A bronze worm wheel turns a lead screw that slides the spray sleeve of a fire monitor. The spindle joins the two and carries the thrust. Datum: the wheel's middle plane, z toward the screw, mm.

- Wheel: 17.05 bore, from z = -7 to 13, keyway for a 5 x 5 x 14 key centred at z = 3. A snap ring for a 17 shaft, 1.2 thick, holds it from below.
- Two 6003 bearings (17 x 35 x 10) from z = 13 and z = 30; the case holds their outer rings apart.
- Lead screw: its end is 10 across and 18 long, with a 4 mm cross hole at z = 48.
- The moving rod comes down to z = 58, inside a 24.5 bore.
- Two limit nuts, 5 thick, advance 1.5 a turn and between them use z = -51.25 to -26.

Peak load is 2 kN of thrust either way, with 4.2 N m, at 83 rpm. Greased and sealed. 300 a year.

Three jobs sit in line on one axis, so this is a bar part: C45, turned, threaded and keyed, with the bearing seats ground to 17.01 mm. The wheel's seat is slightly smaller, 16.98 mm, so both bearings slide over it.

A 21 mm head above the bearings takes thrust one way. The other way it runs through the snap ring, the wheel and the inner bearing. The head ends at z = 56, 2 mm short of the rod, and clears the 24.5 mm bore.

The head is reamed 10.02 mm for the lead screw and cross-reamed for a 4 mm pin. The pin's two shear faces share 2 kN of thrust and 4.2 N m: about 1.1 kN each, or 86 MPa.

The tail is threaded M14 x 1.5 from z = -51.5 to -24, which covers both nuts' travel. At 14 mm it lets wheel, ring and bearings pass over it during assembly. An 11.8 mm relief ends the thread.

CAD program (FreeCAD, mm):

```python
"""Screw spindle. The wheel's middle plane, the brief's z = 0, lies at z = 119 here."""

import FreeCAD as App
import Part
from FreeCAD import Vector

PRESS, REAMING_STOCK = 0.02, 0.25  # seats of outer rings and dowels are N7

SPRAY_RANGE = (-40, 5)
SPRAY_OVERRUN = 4  # from switch to stop, twice the motor's coast
WHEEL_BOSS, WHEEL_FACE, WHEEL_KEY = -13, 14 / 2, (-3, 5, 14, 17)  # middle, width, length, shaft
WHEEL_RING = (16.4, 19.9, 1.2)  # snap ring SW 17: groove, outside, thickness


def ring_groove(d, z):
    """Corners of the groove for a wheel's snap ring, from height z up."""
    return [(d, z), (WHEEL_RING[0], z), (WHEEL_RING[0], z + WHEEL_RING[2] + 0.1), (d, z + WHEEL_RING[2] + 0.1)]


GUIDE_Z = 162
ROD_MESH_Z = 119
SCREW_BEARING, SCREW_BEARINGS = (17, 35, 10), (ROD_MESH_Z - WHEEL_BOSS, GUIDE_Z - 13)  # 6003
SCREW_SHANK = (10, 18)
ROD_FOOT = 223
NUT_FLANGE = (22, 2)
SPINDLE_TOP = ROD_FOOT - NUT_FLANGE[1] + SPRAY_RANGE[0] - SPRAY_OVERRUN - 2
SPINDLE_FOOT = 98
TAIL_FOOT = 67.5
TAIL_D = 14
SCREW_PIN_Z = SPINDLE_TOP - 8
SPINDLE_KEY = (ROD_MESH_Z - WHEEL_KEY[0], *WHEEL_KEY[1:])
SPINDLE_RING_Z = ROD_MESH_Z - WHEEL_FACE - WHEEL_RING[2] - 0.15
# diameter, height and, where there is one, chamfer
SCREW_SPINDLE = [
    (0, TAIL_FOOT),
    (TAIL_D, TAIL_FOOT, 1),
    (TAIL_D, SPINDLE_FOOT - 3, 0.9),
    (TAIL_D - 2.2, SPINDLE_FOOT - 3),
    (TAIL_D - 2.2, SPINDLE_FOOT),
    (16.98, SPINDLE_FOOT, 0.7),
    *ring_groove(16.98, SPINDLE_RING_Z),
    (16.98, SCREW_BEARINGS[0] - 1),
    (17.01, SCREW_BEARINGS[0]),
    (17.01, SCREW_BEARINGS[1] + SCREW_BEARING[2]),
    (21, SCREW_BEARINGS[1] + SCREW_BEARING[2], 0.3),
    (21, SPINDLE_TOP, 0.3),
    (0, SPINDLE_TOP),
]


def section(corners):
    """Half of a turned piece's section, in the XZ plane."""
    points = []
    for i, (d, z, *edge) in enumerate(corners):
        corner = Vector(d / 2, 0, z)
        if not edge:
            points.append(corner)
            continue
        for other in (corners[i - 1], corners[(i + 1) % len(corners)]):
            along = Vector(other[0] / 2, 0, other[1]) - corner
            along.normalize()
            points.append(corner + along * edge[0])
    return Part.Face(Part.makePolygon(points + points[:1]))


def key_seat(key):
    middle, width, length, shaft = key
    r, y = width / 2, shaft / 2
    low, high = middle - length / 2 + r, middle + length / 2 - r
    outline = Part.Wire([
        Part.Arc(Vector(r, y, high), Vector(0, y, high + r), Vector(-r, y, high)).toShape(),
        Part.LineSegment(Vector(-r, y, high), Vector(-r, y, low)).toShape(),
        Part.Arc(Vector(-r, y, low), Vector(0, y, low - r), Vector(r, y, low)).toShape(),
        Part.LineSegment(Vector(r, y, low), Vector(r, y, high)).toShape(),
    ])
    return Part.Face(outline).extrude(Vector(0, -0.6 * width, 0))


def reamed_hole(d, depth, top):
    """A blind reamed hole, drilled a little deeper than it is reamed."""
    down = Vector(0, 0, -1)
    reamed = Part.makeCylinder(d / 2, depth, top, down)
    drilled = Part.makeCylinder(round(d - REAMING_STOCK, 1) / 2, depth + 0.6, top, down)
    return reamed, drilled


part = section(SCREW_SPINDLE).revolve(Vector(0, 0, 0), Vector(0, 0, 1), 360)
part = part.cut(key_seat(SPINDLE_KEY))
for hole in reamed_hole(SCREW_SHANK[0] + 0.02, SCREW_SHANK[1] + 0.5, Vector(0, 0, SPINDLE_TOP)):
    part = part.cut(hole)
part = part.cut(Part.makeCylinder((4 - PRESS) / 2, 23, Vector(-11.5, 0, SCREW_PIN_Z), Vector(1, 0, 0)))

result = part
Part.show(result)
```
